- One of the two outermost rails of a robot's vacuum frame for sheets of glass. It carries a row of six suction cups.
- Positions along the rail are from the robot's tool axis: cups at -1,485, -775, -260, 260, 775 and 1,270 mm. Their holders are 60 mm long and clamp to the rail's side at mid-height.
- The user moves cups when sheet sizes change.
- The rail hangs under four crossing members, each 50 mm wide, at ±577 and ±1,380.
- A sensor hangs below it at -1,380. Tube ducts lie on top, with screws between 650 and 1,300 on both halves.
- In handling, each cup loads it with up to 200 N, up, down or sideways.
- Every kilogram comes off the glass that the robot can lift.
- 600 a year.

Things fasten to this rail from above, below and the side, and the cups must be movable. Fixed holes would need re-drilling for each new sheet size. A 50 mm square profile of 6063 has an 8 mm slot along every face, so everything clamps with slot nuts. The rail then needs no drilled hole at all: it is sawn off and finished.

It is 3,000 mm long, from -1,565 to 1,435. That leaves 50 mm beyond the last holder at one end, and 30 mm beyond the crossing member at the other.

The longest span is 1,154 mm, between the inner crossing members, with two cups 317 mm from the supports. They bend it with 200 × 0.317 = 63 N m. The thin outer skins alone would carry that at under 15 MPa. The section is hollow at its core and corners, which keeps it light.

The part in build123d (millimetres):

```python
"""Outer rail."""

import math
from collections import namedtuple
from build123d import *

MIDDLE = ((0, 0),)
WAYS = {"+X": (1, 0, 0), "-X": (-1, 0, 0), "+Y": (0, 1, 0), "-Y": (0, -1, 0), "+Z": (0, 0, 1), "-Z": (0, 0, -1)}
PITCH = {3: 0.5, 4: 0.7, 5: 0.8, 6: 1, 8: 1.25, 10: 1.5, 12: 1.75, 16: 2, 20: 2.5}
CLEAR = {3: 3.4, 4: 4.5, 5: 5.5, 6: 6.6, 8: 9, 10: 11, 12: 13.5, 16: 17.5, 20: 22}
Cut = namedtuple("Cut", "kind at d depth spots", defaults=[MIDDLE])
Bar = namedtuple("Bar", "section x0 x1 cuts")


def facing(way, x=0, y=0, z=0):
    return Location(Plane((x, y, z), (0, 1, 0) if way[1] == "X" else (1, 0, 0), WAYS[way]))


def polar(r, angle):
    return r * math.cos(math.radians(angle)), r * math.sin(math.radians(angle))


def grid(xs, ys):
    return tuple((x, y) for x in xs for y in ys)


def oblong(x0, x1, y0, y1, r):
    return (x0 + r, y0 + r, r), (x1 - r, y0 + r, r), (x1 - r, y1 - r, r), (x0 + r, y1 - r, r)


LEAD_IN = 0.8
RAIL = 50
RAIL_X0 = -1565
RAIL_X1 = 1435
SLOT = ((4.1, 0), (4.1, 4), (10, 4), (10, 6.5), (4, 12.5))  # half of an 8 mm T-slot: across, depth
Trunking = namedtuple("Trunking", "w h wall lid", defaults=[False])  # the height includes the lid
DUCT_LIP = 1
LID_BARB = 0.5


def rail_bar(x0, x1, holes):
    return Bar((RAIL, RAIL), x0, x1, [Cut("drill", Pos(0, 0, RAIL / 2), CLEAR[8], RAIL + 1, grid(holes, (0,)))] if holes else [])


OUTER_RAIL = rail_bar(RAIL_X0, RAIL_X1, ())


def belt(outline, inset=0):
    """For each circle of an outline: where the belt meets it, the middle of its arc, where it leaves, and the radius."""
    circles = [(x, y, r - inset) for x, y, r in outline]
    normals = [math.degrees(math.atan2(v - y, u - x) - math.acos((r - s) / math.hypot(u - x, v - y))) for (x, y, r), (u, v, s) in zip(circles, circles[1:] + circles[:1])]
    arcs = []
    for k, (x, y, r) in enumerate(circles):
        before, after = normals[k - 1], normals[k]
        sweep_angle = (after - before) % 360 if r > 0 else -((before - after) % 360)
        arcs.append((*[(x + polar(r, a)[0], y + polar(r, a)[1]) for a in (before, before + sweep_angle / 2, after)], r))
    return arcs


def sketch(outline, inset=0):
    if len(outline) == 1:
        x, y, r = outline[0]
        return Face(Wire.make_circle(r - inset, Plane((x, y, 0))))
    arcs, edges = belt(outline, inset), []
    for (start, middle, end, r), following in zip(arcs, arcs[1:] + arcs[:1]):
        if r:
            edges.append(Edge.make_three_point_arc(start, middle, end))
        edges.append(Edge.make_line(end, following[0]))
    return Face(Wire(edges))


def sharp(points):
    return tuple((x, y, 0) for x, y in points)


def machine(cuts):
    """Takes holes, threads, seats, slots and keyways out of the piece."""
    tools = []
    for kind, at, d, depth, spots in cuts:
        if kind == "keyway":
            tool = Pos(0, -d[0] / 2, -depth) * Solid.make_box(d[1], d[0], depth)
        elif isinstance(d, tuple):
            length, width, r = d
            tool = Solid.extrude(sketch(((r - length / 2, 0, r), (length / 2 - r, 0, r)) if width == 2 * r else oblong(-length / 2, length / 2, -width / 2, width / 2, r)), (0, 0, -depth))
        else:
            r = d / 2
            wall = [(r + LEAD_IN, 0), (r, -LEAD_IN)] if kind == "seat" else [(r, 0)]
            floor = [(r - PITCH[d] / 2, -depth), (r - PITCH[d] / 2, -depth - 2 * PITCH[d]), (0, -depth - 2 * PITCH[d])] if kind == "tap" else [(0, -depth)]
            tool = Solid.revolve(Plane.XZ * sketch(sharp([(0, 0), *wall, (r, -depth), *floor])), 360, Axis.Z)
        tools += [at * Pos(x, y) * tool for x, y in spots]
    if tools:
        add(tools, mode=Mode.SUBTRACT)


def profile(size):
    """Outline and voids of a slotted aluminium profile."""
    w, h = size
    outline, voids = [], []
    for turn, along, out in ((0, w, h), (90, h, w), (180, w, h), (270, h, w)):
        slots = [0] if along == RAIL else range(20 - along // 2, along // 2, 40)
        side = [(2 - along / 2, 0), *[p for s in slots for p in [(s - u, v) for u, v in SLOT] + [(s + u, v) for u, v in reversed(SLOT)]], (along / 2 - 2, 0)]
        cells = [(12.5, 22.5, 2.5, 12.5)] if along == RAIL else [(s + 13, s + 27, 3, 13) for s in slots[:-1]]
        c, s = (round(v) for v in polar(1, turn))
        place = lambda points: [(u * c - (v - out / 2) * s, u * s + (v - out / 2) * c) for u, v in points]
        outline += place(side)
        voids += [place([(a, p), (b, p), (b, q), (a, q)]) for a, b, p, q in cells]
    cores = [(-9, 9, 9)] if w == RAIL else [(-64, -23, 24), (-20, 20, 24), (23, 64, 24)]
    return outline, voids + [[(a, -q), (b, -q), (b, q), (a, q)] for a, b, q in cores]


def trunking(section):
    """Outline of a trunking's channel, or of its lid."""
    w, h, wall, lid = section
    side, top, lip = w / 2, h / 2 - wall, w / 2 - wall - DUCT_LIP
    if lid:
        half = [(lip - 1.6, top), (lip - 1.6, top - 8), (lip - 0.6, top - 8), (lip + LID_BARB, top - 3.1 - LID_BARB), (lip - 0.1, top - 3), (lip - 0.1, top), (side, top), (side, h / 2)]
    else:
        half = [(side, -h / 2), (side, top), (lip, top), (lip, top - 3), (side - wall, top - 3 - DUCT_LIP), (side - wall, wall - h / 2)]
    return half + [(-u, v) for u, v in reversed(half)]


def bar_section(bar):
    """Outline and voids."""
    return (trunking(bar.section), []) if isinstance(bar.section, Trunking) else profile(bar.section)


def saw(bar):
    outline, voids = bar_section(bar)
    extrude(facing("+X", bar.x0) * Face(Wire.make_polygon(outline), [Wire.make_polygon(void) for void in voids]), bar.x1 - bar.x0, dir=(1, 0, 0))
    machine(bar.cuts)


bar = OUTER_RAIL

with BuildPart() as part:
    saw(bar)

result = part.part
```
